- Holds one side of an air cylinder's mount in the palm of a robot hand; a second piece holds the other side.
- Sits in a 3 mm gap between the base plate, which covers its outer face, and a cheek under its inner face.
- Datum, in mm: origin 60 mm before the finger's first hinge, x toward the hinge, y toward the rear, outer face up.
- Cylinder: a 2.97 mm spigot at (18, 9) and M3 threads at (18, 14.5) and (18, 3.5), screwed from the outer face. Its mount is 6 mm wide along x, and its end face runs from y = 0.5 to 17.5.
- Plate and cheek: M3 screws pass at (13.5, -4.5) and (34.5, -4.5); 3 mm dowels are pressed in at (20.5, -4.5) and (41.5, -4.5).
- A 5.5 mm post stands at (28.5, 22.5).
- Load: 40 N each way along x at y = 9, at every stroke.
- 3 a year.

The cylinder pushes 13.5 mm to one side of the dowels, so they take a turning load as well as the thrust. Each carries 20 N along x and 40 × 13.5 / 21 = 26 N across it, about 33 N together. That is little for a 3 mm dowel in 7075-T6, and the packer is milled from 3 mm sheet.

The shape is an L. A strip 6 mm wide follows the screws and dowels, and a block from x = 10.5 to 22 reaches back to y = 19, over the whole end face of the cylinder mount and short of the post. The reamed 3 mm hole takes the spigot and sets the cylinder's place, and the two M3 screws only clamp it. Their heads are countersunk in the outer face, because the base plate lies straight on it. The dowel holes are 2.98 mm for a press fit, and the plate screws pass through 3.4 mm holes.

CAD program (CadQuery, mm):

```python
"""Packer right."""

import cadquery as cq

LEVER_T = 3
ROOT_LENGTH = 60
HALF_WIDTH = 13.5
GUIDE_Y = 9
ROOT_LEAN, ROOT_SWING = 45, 90  # degrees, for the finger's joint; they don't shape this part
STOP_GAP = 0.1  # this and the mitre belong to the base plate; they don't shape this part
MITRE_X, MITRE_RUN = HALF_WIDTH + STOP_GAP, 7
INSIDE_R = 2
SMALL_R = 1
M3_CLEAR = 3.4
SINK_D = 6.6
MOUNT_X = 18
ROW_Y, HEEL_SCREW_X, DOWEL_STEP = -4.5, 13.5, 7
DOWEL_D = 3
DOWEL_FIT = 0.02
DOWEL_TIGHT_D = DOWEL_D - DOWEL_FIT
ROOT_SCREW_X = 34.5
PALM_PAD_X = 36
BOSS_R = 3
PACKER_RIM = 4
PALM_MOUNT_SPREAD = 5.5
PALM_SPIGOT_D = 3


PALM_MOUNT_SCREWS = [(MOUNT_X, GUIDE_Y + side * PALM_MOUNT_SPREAD) for side in (1, -1)]
HEEL_SCREW = (HEEL_SCREW_X, ROW_Y)
ROOT_NOTCH = ((-MITRE_X, -HALF_WIDTH), (MITRE_RUN - MITRE_X, MITRE_RUN - HALF_WIDTH))
PALM = dict(name="Palm", length=ROOT_LENGTH, lean=ROOT_LEAN, swing=ROOT_SWING, screw_x=ROOT_SCREW_X, pad_x=PALM_PAD_X, notch=ROOT_NOTCH, bore=12, stroke=19)


def cheek_screws(link):
    return [HEEL_SCREW, (link["screw_x"], ROW_Y)]


def dowel_spots(link):
    return [(x + DOWEL_STEP, y) for x, y in cheek_screws(link)]


def toe(link):
    """The strip of the packer that lies between cheek and plate, and shares their two screws and two dowels."""
    end_x = dowel_spots(link)[1][0]
    return (
        cq.Workplane("XY")
        .center((HEEL_SCREW_X + end_x) / 2, ROW_Y)
        .slot2D(end_x - HEEL_SCREW_X + 2 * BOSS_R, 2 * BOSS_R)
        .extrude(LEVER_T)
    )


def packer_blank():
    side, far, back, arm = HEEL_SCREW_X - BOSS_R, MOUNT_X + PACKER_RIM, 2 * GUIDE_Y + SMALL_R, ROW_Y + BOSS_R
    upright = (
        cq.Workplane("XY")
        .polyline([(far, ROW_Y), (far, back), (side, back), (side, ROW_Y)])
        .close()
        .extrude(LEVER_T)
    )
    return (
        toe(PALM)
        .union(upright)
        .edges("|Z")
        .edges(cq.selectors.BoxSelector((side - 1, arm - 1, 0), (far + 1, back + 1, LEVER_T)))
        .fillet(INSIDE_R)
    )


left = False

part = (
    packer_blank()
    .copyWorkplane(cq.Workplane("XY", origin=(0, 0, LEVER_T)))
    .pushPoints(cheek_screws(PALM))
    .hole(M3_CLEAR)
    .pushPoints(dowel_spots(PALM))
    .hole(DOWEL_TIGHT_D)
    .pushPoints([(MOUNT_X, GUIDE_Y)])
    .hole(PALM_SPIGOT_D)
    .pushPoints(PALM_MOUNT_SCREWS)
    .cskHole(M3_CLEAR, SINK_D, 90)
)
if left:
    part = part.mirror("YZ")

result = part
```
